A fuel tank hangs in a notch at each side of a drone's lower frame plate, and needs a support below it. Measure from the aircraft's centre, x forward and y outboard. The notch runs from x = -129 to 129 and is open outward from y = 63. The tank is 250 × 124 mm, centred at y = 129, and rests on a 4 mm pad that lies level with the plate's underside. Fixing points on that underside are M4 at (±137, 151) and M3 at (±20, 51). A 22 mm strap goes round tank and support, 9 mm aft of the middle on both sides of the aircraft. A full tank weighs 2.3 kg, or 45 N at 2 g. Petrol will drip on it. Yearly need: 120.

The support bridges the notch from below, so a flat 2 mm sheet does it. Two ears reach the M4 points outboard, and a tongue 56 mm wide reaches the M3 points at the waist.

Two 72 × 84 mm windows leave rails round the rim and a 56 mm bar across the middle, where the strap lies. The tank's centre lies 78 mm outboard of the M3 points and 22 mm inboard of the M4 points, so the M4 points carry 78% of the load, 35 N. If all of that spreads along the outer rail, 35 N over 274 mm gives about 1,200 N mm. The rail is 21 mm wide, so it sees 86 MPa, well within 6061-T6.

The strap is off centre, and turning the piece round for the other side would put its slot 18 mm wrong. So the slot is 42 mm long and takes the strap in either place. One symmetrical piece then serves left and right. It is laser-cut and anodised.

The model, in FreeCAD:

```python
"""Tank cradle."""

import math

import FreeCAD as App
import Part
from FreeCAD import Vector

CLEAR = {3: 3.4, 4: 4.5, 5: 5.5}  # ISO 273 medium clearance holes
PLATE = 2
CRADLE_POSTS = [(-137, 151), (137, 151)]
CRADLE_SCREWS = [(-20, 51), (20, 51)]
TANK_W = 124
TANK_Y = 129
STRAP_X, STRAP_W, STRAP_T = -9, 22, 1.2


def outline(points, radius):
    """A polygon with rounded corners."""
    corners = [Vector(px, py, 0) for px, py in points]
    arcs = []
    for i, p in enumerate(corners):
        u = (corners[i - 1] - p).normalize()
        v = (corners[(i + 1) % len(corners)] - p).normalize()
        half_angle = u.getAngle(v) / 2
        setback = radius / math.tan(half_angle)
        middle = p + (u + v).normalize() * (radius / math.sin(half_angle) - radius)
        arcs.append((p + u * setback, middle, p + v * setback))
    edges = []
    for i, (start, middle, end) in enumerate(arcs):
        edges.append(Part.Arc(start, middle, end).toShape())
        edges.append(Part.LineSegment(end, arcs[(i + 1) % len(arcs)][0]).toShape())
    return Part.Face(Part.Wire(edges))


def holes(d, points, z0, z1):
    return [Part.makeCylinder(d / 2, z1 - z0, Vector(px, py, z0)) for px, py in points]


def windows(openings, radius, depth=PLATE):
    """Openings of (x, y, length, width) through a plate."""
    tools = []
    for cx, cy, length, width in openings:
        dx, dy = length / 2, width / 2
        corners = [(cx - dx, cy - dy), (cx + dx, cy - dy), (cx + dx, cy + dy), (cx - dx, cy + dy)]
        tools.append(outline(corners, radius).extrude(Vector(0, 0, depth)))
    return tools


x, y = CRADLE_POSTS[1]
inner, outer = TANK_Y - TANK_W / 2, TANK_Y + TANK_W / 2
half = [(28, 44), (28, inner), (98, inner), (122, inner + 24), (122, y - 14), (x + 7, y - 8), (x + 7, y + 7), (118, y + 7), (94, outer - 2)]
cradle = outline(half + [(-u, v) for u, v in reversed(half)], 4).extrude(Vector(0, 0, PLATE))
cuts = holes(CLEAR[4], CRADLE_POSTS, 0, PLATE)
cuts += holes(CLEAR[3], CRADLE_SCREWS, 0, PLATE)
cuts += windows([(side * 64, TANK_Y - 3, 72, 84) for side in (1, -1)], 14)
cuts += windows([(0, inner - STRAP_T / 2, STRAP_W + 2 - 2 * STRAP_X, 4)], 1.5)

result = cradle.cut(cuts)
Part.show(result)
```
